- Side wall of a desk drawer that carries 9 kg; it links the drawer's front, back and floor to a ball slide.
- Datum: its front end and lower edge.
- Front panel: butts on the front end, with two 6 x 30 mm dowels, 30 and 94 mm up, 21 mm of each in this part.
- Back panel: 12 mm thick, its front face 338 mm behind the datum, entering this wall by 6 mm.
- Floor: 6 mm thick, underside 10 mm up, entering by 5.6 mm.
- Slide rail on the outer face: three 6.3 mm Euro screws, 50, 178 and 306 mm back and 55 mm up, reaching 9.3 mm in. No mark may show inside the drawer.
- Room in the box: 375 mm long, and from 12 mm below the datum to 133 mm above it.
- 300 a year.

Thickness is the main question, since the slide's screws go 9.3 mm into this wall and must not show inside. I take 12 mm MDF, routed and lacquered white. The 5 mm pilot holes are 10 mm deep and bored with a flat-bottomed drill, which leaves 2 mm of board; a drill's point would mark the inner face.

The wall is 360 mm long and 110 mm high. It runs 10 mm past the back panel, so the back sits in a housing with wood on both sides. The housing is 12.4 mm wide and the floor's groove 6.4 mm, both 6 mm deep: half the board, with 0.4 mm of play for assembly.

The dowel holes enter the front end at mid-thickness, 22 mm deep, with 3 mm of board on either side. They are drilled in a jig, as the router cannot reach the end. The screw holes need the board turned over.

The part in OpenSCAD (millimetres):

```openscad
// Right drawer side.
//
// The origin is at the rear end, on the lower edge and the inner face; x runs forward
// to the brief's datum, the front end at x = TRAY_L, and y runs up.

$fn = 96;

SLIDE_DX = [48, 176, 304];
SETBACK = 2;  // of the slide rail behind this wall's front end
PILOT_D = 5;
PILOT_DEPTH = 10;
TRAY_L = 360;
TRAY_H = 110;
TRAY_T = 12;
FLOOR_T = 6;
FLOOR_Z = 10;
GROOVE = 6;
FIT = 0.4;
BACK_INSET = 10;
DOWEL_D = 6;
DOWEL_L = 30;
DOWEL_IN_FRONT = 9;
DOWELS = [30, 94];
SIDE_BORE = DOWEL_L - DOWEL_IN_FRONT + 1;
eps = 0.01;

// A drawer wall, inner face on z = 0, with the groove for the bottom.
module grooved(length) {
    difference() {
        translate([0, 0, -TRAY_T])
            cube([length, TRAY_H, TRAY_T]);
        translate([-eps, FLOOR_Z, -GROOVE])
            cube([length + 2 * eps, FLOOR_T + FIT, GROOVE + eps]);
    }
}

// housing for the back
module housing() {
    translate([BACK_INSET - FIT / 2, -eps, -GROOVE])
        cube([TRAY_T + FIT, TRAY_H + 2 * eps, GROOVE + eps]);
}

// flat-bottomed: a drill's point would mark the inner face
module pilots() {
    for (x = SLIDE_DX)
        translate([TRAY_L - SETBACK - x, TRAY_H / 2, -TRAY_T - eps])
            cylinder(d = PILOT_D, h = PILOT_DEPTH + eps);
}

module dowel_bores() {
    for (y = DOWELS)
        translate([TRAY_L - SIDE_BORE, y, -TRAY_T / 2])
            rotate([0, 90, 0])
                cylinder(d = DOWEL_D, h = SIDE_BORE + eps);
}

difference() {
    grooved(TRAY_L);
    housing();
    pilots();
    dowel_bores();
}
```
